The left arm swings 40 degrees outward about an axis that runs fore and aft, 50 mm from the robot's middle and 274 mm above the floor. As it does, its drum tips up into the torso's side. The torso's shell is open there; design the piece that closes it behind and above the drum.

The drum is 68 mm across. Its own axis crosses the first one at right angles, and it begins 96 mm from the robot's middle. There the shell reaches 94 mm from the middle and 360 mm up, and its opening will follow your outline. A black liner pockets the drum, up to 335 mm above the floor, and ends under your piece. The frame offers an M2.5 thread facing outward, 84.5 mm from the middle, 284 mm up and 50 mm behind the drum's axis.

White like the shell, splashes, hand contact. 2,000 a year.

At 40 degrees the drum's inner corner stands 46 sin 40° + 34 cos 40° = 56 mm above the roll axis. The liner takes that corner, so this piece is a crescent round the liner's mouth. Its narrow floor leans in by 20 degrees.

Its wall widens outward from there. It flares most toward the rear, from 43 to 69 mm over a rise of 19 mm, and is steep over the top. It is trimmed to the torso's skin, so the shell's surface runs on to its edge. The front horn ends 302 mm above the floor and the rear one at 273.

It is moulded in white PC-ABS, 1.6 mm thick. The flare lets it leave a mould of two halves sideways. One post, 8.2 mm across at its foot, stands on the frame at the M2.5 thread, with the screw's head sunk in it. Adhesive bonds its rim to the shell's opening, since one screw near the rear horn would leave the front one loose. The inner edge laps over the liner.

Flush with the liner's inside, that edge would leave the drum no room. At 40 degrees the drum would pass it by only 0.25 mm at the top, and cut about 0.06 mm into it on both flanks, 29 mm before and behind the drum's axis. The shoulder's drive, as wide as the drum and 3 mm behind it, would pass the edge by 0.14 mm a little lower down. So the edge is set back by 1 mm, through its whole thickness and from horn to horn. At 40 degrees it stands at least 0.8 mm off the drum, and the liner under it 1 mm; seen from the side, it covers 0.6 mm of the liner's 1.6 mm rim. Behind the top, between 319 and 333 mm above the floor, the flare begins so far in that the setback takes the whole floor, and leaves a gap of up to 1.5 mm between edge and liner. A bead of adhesive, laid along the outer edge of the liner's rim before this piece goes in, closes it to splashes.

The liner has two tight spots of its own, both on its front side. At 40 degrees the sleeve round the shoulder's drive passes it by only 0.1 mm, 302 mm above the floor, and the drive's outer end by less than 0.2 mm, 311 mm up, just under this edge. The liner's designer is asked to set its inner face back by 0.8 mm at both; this edge leaves room for that.

The model, in CadQuery:

```python
"""Left scoop. x is measured from the robot's middle toward its left, and z from the floor. The face looks toward -y, and the drum's axis lies at y = -14."""

import math
import cadquery as cq

SHOULDER_Y, SHOULDER_Z = -14, 274
PLATE = 6.35
WALL = 1.6
FILM = 0.05
RIB_DRAFT = 0.6
CLEAR = {2.5: 2.9, 3: 3.4, 4: 4.5}
MOUNT_Z = 57
OUTPUT_Z = 60
SLEEVE_FOOT = 50
POST_D, POST_BORE, POST_FLOOR = 8.2, 5.2, 2.5
TORSO_SEAM, TORSO_DRAFT = 250, 1
# y, half width, bottom, top, fullness (above, below) the seam
TORSO_ROWS = [(-108, 67, 225, 279, (5, 4.5)), (-92, 74, 214, 304, (5.2, 4)), (-75, 80, 206, 324, (5, 3.6)), (-52, 86.5, 199, 342, (4.7, 3.2)), (0, 95.5, 191, 362, (4.2, 2.9)), (60, 99.5, 190, 371, (4.4, 2.8)),
              (130, 100.5, 196, 373, (4.7, 2.8)), (190, 99, 204, 372, (5, 2.8)), (240, 96, 215, 369, (5.4, 2.8)), (266, 93, 225, 367, (5.6, 2.8))]
SOCKET, LINER_X = [(16, 248, 27), (1.5, 284, 40), (4, 307, 28.5)], 62  # corner circles of its rear half: y from the shoulder, z, radius
SCOOP_X, SCOOP_TILT, SCOOP_RISE, SCOOP_HORNS = 90, 20, 19, (302, 273)  # the dish behind and over each socket: its floor's place at the shoulder's height, and lean; where its horns end
SCOOP = [(43, 69), (45.5, 69.5), (56.5, 69.5), (66.5, 71), (58, 63), (46, 47.5), (43, 44), (39, 40), (32, 36), (30, 40), (33, 50), (41, 61)]  # its radius on the floor and at the rise, every 30 degrees from the rear over the top
SCOOP_LAP = 0.6  # how much of the liner's rim the inner edge covers; the rest of the rim's width is room for the drum
FRONT_MOUNT = SHOULDER_Y + SLEEVE_FOOT + OUTPUT_Z - MOUNT_Z
FRONT_Y = FRONT_MOUNT - PLATE / 2
SCOOP_SCREW_Z = 284
SIDE_X = 84.5
FAR = 500


def belt(circles, x):
    """The outline that a belt takes round circles (y, z, r), anticlockwise, in the plane across X at x."""
    runs = []
    for (y0, z0, r0), (y1, z1, r1) in zip(circles, [*circles[1:], circles[0]]):
        way = math.atan2(z1 - z0, y1 - y0) - math.asin((r1 - r0) / math.hypot(y1 - y0, z1 - z0))
        runs.append([(y + r * math.sin(way), z - r * math.cos(way)) for y, z, r in ((y0, z0, r0), (y1, z1, r1))])
    outline = cq.Workplane("YZ", origin=(x, 0, 0)).moveTo(*runs[0][0])
    for (_, b), (c, _) in zip(runs, [*runs[1:], runs[0]]):
        outline = outline.lineTo(*b).tangentArcPoint(c, relative=False)
    return outline.close().val()


def symmetric(circles):
    """From the circles of the half on +y."""
    return circles + [(-y, z, r) for y, z, r in circles[::-1]]


def lean(run, angle):
    return run * math.tan(math.radians(angle))


def post(d, x0, x1, y, z):
    """d across at x0, and thicker toward x1."""
    return cq.Solid.makeCone(d / 2, d / 2 + lean(x1 - x0, RIB_DRAFT), x1 - x0, cq.Vector(x0, y, z), cq.Vector(1, 0, 0))


def section(y, half, z0, z1, above, below, slope):
    """The outline across Y at y: z0 to z1 high. above, below: 2 an ellipse, 3 full, 6 nearly square. Both halves lean in from the seam by slope, the draft."""
    edges = []
    for high, power in ((z1 - TORSO_SEAM, above), (z0 - TORSO_SEAM, below)):
        drawn_in = min(slope * abs(high), 0.6 * half)
        turns = [k * math.pi / 400 for k in range(401)]
        rise = [abs(math.sin(t)) ** (2 / power) if 0 < k < 400 else 0 for k, t in enumerate(turns)]
        fine = [cq.Vector((drawn_in * r - half) * math.copysign(abs(math.cos(t)) ** (2 / power), math.cos(t)), y, TORSO_SEAM + high * r) for t, r in zip(turns, rise)]
        run = [0]
        for a, b in zip(fine, fine[1:]):
            run.append(run[-1] + (b - a).Length)
        points = [fine[0]]
        for k in range(1, 14):
            s = run[-1] * k / 14
            i = next(i for i in range(400) if run[i + 1] > s)
            points.append(fine[i] + (fine[i + 1] - fine[i]) * ((s - run[i]) / (run[i + 1] - run[i])))
        points.append(fine[-1])
        ways = [cq.Vector(drawn_in, 0, way * high).normalized() * (run[-1] / 14) for way in (1, -1)]
        edges.append(cq.Edge.makeSpline(points, tangents=ways, parameters=list(range(15)), scale=False))
    return cq.Wire.assembleEdges(edges)


def rounded(s, toward, depth):
    """Rows that close the end s over depth, on the way to the next row: flat, with an edge of that radius."""
    out = []
    for f in (0.12, 0.2, 0.3, 0.4, 0.5, 0.6, 0.7, 0.8, 0.87, 0.93, 0.97, 0.99, 1):
        run = depth * (1 - math.sqrt(1 - f * f))
        y, half, z0, z1 = (a + (b - a) * run / (toward[0] - s[0]) for a, b in zip(s[:4], toward))
        edge = depth * (1 - f)
        out.append((y, half - edge, z0 + edge, z1 - edge, s[4]))
    return out


def even(rows):
    """Rows at even steps, on curves that pass through the given ones and never overshoot them."""
    flat = [(*r[:4], *r[4]) for r in rows]
    steps = [math.hypot(b[0] - a[0], max(abs(v - u) for u, v in zip(a[1:4], b[1:4]))) for a, b in zip(flat, flat[1:])]
    rates = [[(v - u) / h for u, v in zip(a, b)] for a, b, h in zip(flat, flat[1:], steps)]
    slopes = [rates[0], *([2 * p * q / (p + q) if p * q > 0 else 0 for p, q in zip(a, b)] for a, b in zip(rates, rates[1:])), rates[-1]]
    out, count = [], min(max(round(sum(steps) / 10), 20), 40)
    for i in range(count):
        s, k = i * sum(steps) / (count - 1), 0
        while k < len(steps) - 1 and s > steps[k]:
            s, k = s - steps[k], k + 1
        t, h = s / steps[k], steps[k]
        out.append([(1 + 2 * t) * (1 - t) ** 2 * a + t * (1 - t) ** 2 * h * p + t * t * (3 - 2 * t) * b + t * t * (t - 1) * h * q for a, b, p, q in zip(flat[k], flat[k + 1], slopes[k], slopes[k + 1])])
    return out


def torso_skin():
    """A smooth solid along Y through the torso's rows."""
    rows = even(rounded(TORSO_ROWS[0], TORSO_ROWS[1], 9) + TORSO_ROWS[1:])
    near = [(rows[max(k - 1, 0)], rows[min(k + 1, len(rows) - 1)]) for k in range(len(rows))]
    steep = [min(math.hypot(1, abs(b[1] - a[1]) / (b[0] - a[0])), 4) for a, b in near]
    return cq.Solid.makeLoft([section(*r, lean(s, TORSO_DRAFT)) for r, s in zip(rows, steep)])


def socket_outline(grow, x0):
    """It widens outward."""
    rims = []
    for x in (x0, 130):
        circles = [(SHOULDER_Y + y, z, r + grow + lean(x - LINER_X, TORSO_DRAFT)) for y, z, r in symmetric(SOCKET)]
        rims.append(belt(circles, x))
    return cq.Solid.makeLoft(rims, True)


SCOOP_FLOOR = cq.Plane(
    origin=(SCOOP_X, SHOULDER_Y, SHOULDER_Z),
    xDir=(0, 1, 0),
    normal=(math.cos(math.radians(SCOOP_TILT)), 0, math.sin(math.radians(SCOOP_TILT))),
)


def dish(wall):
    """The crescent behind and over the left socket; the arm swings up into it. It flares most toward the rear."""
    rims = []
    for rise in (-wall, 3 * SCOOP_RISE):
        points = []
        for k, (low, high) in enumerate(SCOOP):
            slope = (high - low) / SCOOP_RISE
            r = low + slope * rise + wall * math.hypot(1, slope)
            points.append((r * math.cos(math.radians(30 * k)), r * math.sin(math.radians(30 * k))))
        rim = cq.Workplane(SCOOP_FLOOR).workplane(offset=rise).spline(points, periodic=True, parameters=list(range(13)), makeWire=True)
        rims.append(rim.val())
    return cq.Solid.makeLoft(rims, True)


def horns():
    """Above the ends of the crescent."""
    front, rear = SCOOP_HORNS
    return (
        cq.Workplane("YZ")
        .polyline([(-FAR, front), (SHOULDER_Y - 20, front), (SHOULDER_Y + 20, rear), (FAR, rear), (FAR, FAR), (-FAR, FAR)])
        .close()
        .extrude(FAR, both=True)
    )


def side_screw(spot, foot, screw, head):
    """The pin that forms a counterbored hole in the left side, over a pad at foot."""
    return (
        cq.Workplane("YZ", origin=(foot, *spot))
        .circle(CLEAR[screw] / 2)
        .extrude(POST_FLOOR)
        .union(cq.Workplane(obj=post(head, foot + POST_FLOOR, 140, *spot)))
    )


SCOOP_SCREW = (FRONT_Y, SCOOP_SCREW_Z)


def make_left_scoop():
    """It is a piece of its own, since the core of the torso's shell could not leave from behind it"""
    return (
        cq.Workplane(obj=dish(WALL))
        .intersect(horns())
        .cut(cq.Workplane(obj=socket_outline(-FILM - SCOOP_LAP, LINER_X - 14)))
        .union(cq.Workplane(obj=post(POST_D, SIDE_X, 110, *SCOOP_SCREW)))
        .intersect(cq.Workplane(obj=torso_skin()))
        .cut(cq.Workplane(obj=dish(0)))
        .cut(side_screw(SCOOP_SCREW, SIDE_X, 2.5, POST_BORE))
    )


result = make_left_scoop()
```
